Each side of a palletizing robot's wrist pivot ends in an open bearing bore that needs closing against dust, with a way to grease the bearing from outside. The bore is 95 mm, in a flat machined face 146 mm across. Measured from that face, on the tighter side a 60 mm shaft end stands 3 mm down inside, and its 80 mm lock nut 7 mm down; both swing with the joint and must not be touched. The cap carries no bearing load. There are two per robot, 800 a year.

A plain turned disc does this. I make it of C45, blackened, 144 mm across and 12 thick, so it stays 1 mm inside the edge of the machined face.

A spigot of 94.9 mm enters the bore by 4 mm and centres the cap. Solid, it would run 1 mm into the shaft's end, so the inside is hollowed to 85 mm across and 7 deep. The shaft end then has 6 mm of air above it, and the lock nut lies 3 mm below the spigot. The roof that remains is 9 mm thick.

That roof is enough for an M8 thread in the middle, where a grease nipple feeds the bearing from outside. Four M6 screws sit on a 120 mm circle, midway across the land between bore and rim. Their heads are sunk 6.5 mm.

The model, in CadQuery:

```python
"""Wrist cap."""

import cadquery as cq

LEAD_IN = 0.8
CLEAR = {3: 3.4, 4: 4.5, 5: 5.5, 6: 6.6, 8: 9, 10: 11, 12: 13.5, 16: 17.5, 20: 22, 24: 25}
HEAD = {3: 5.5, 4: 7, 5: 8.5, 6: 10, 8: 13, 10: 16, 12: 18, 16: 24, 20: 30, 24: 36}  # ISO 4762
WRIST_BEARING = (60, 95, 23)
WRIST_CAP = (144, 120, 4)
CAP_THICKNESS = 12

d, circle, count = WRIST_CAP
spigot = WRIST_BEARING[1] - 0.1
reach = 4
bore, floor = 85, 3

# flange
piece = cq.Workplane("XY").circle(d / 2).extrude(CAP_THICKNESS).edges("%CIRCLE").chamfer(LEAD_IN)

# hollow spigot
piece = (
    piece.faces("<Z").workplane().circle(spigot / 2).extrude(reach)
    .faces("<Z").workplane().circle(bore / 2).cutBlind(-(reach + floor))
    .faces("<Z").edges().chamfer(LEAD_IN)
)

# counterbored M6 bolts and the M8 tapped hole in the middle
result = (
    piece.faces(">Z").workplane(origin=(0, 0, CAP_THICKNESS))
    .polarArray(circle / 2, 0, 360, count)
    .cboreHole(CLEAR[6], HEAD[6] + 1, 6.5)
    .faces(">Z").workplane(origin=(0, 0, CAP_THICKNESS))
    .hole(8)
)
```
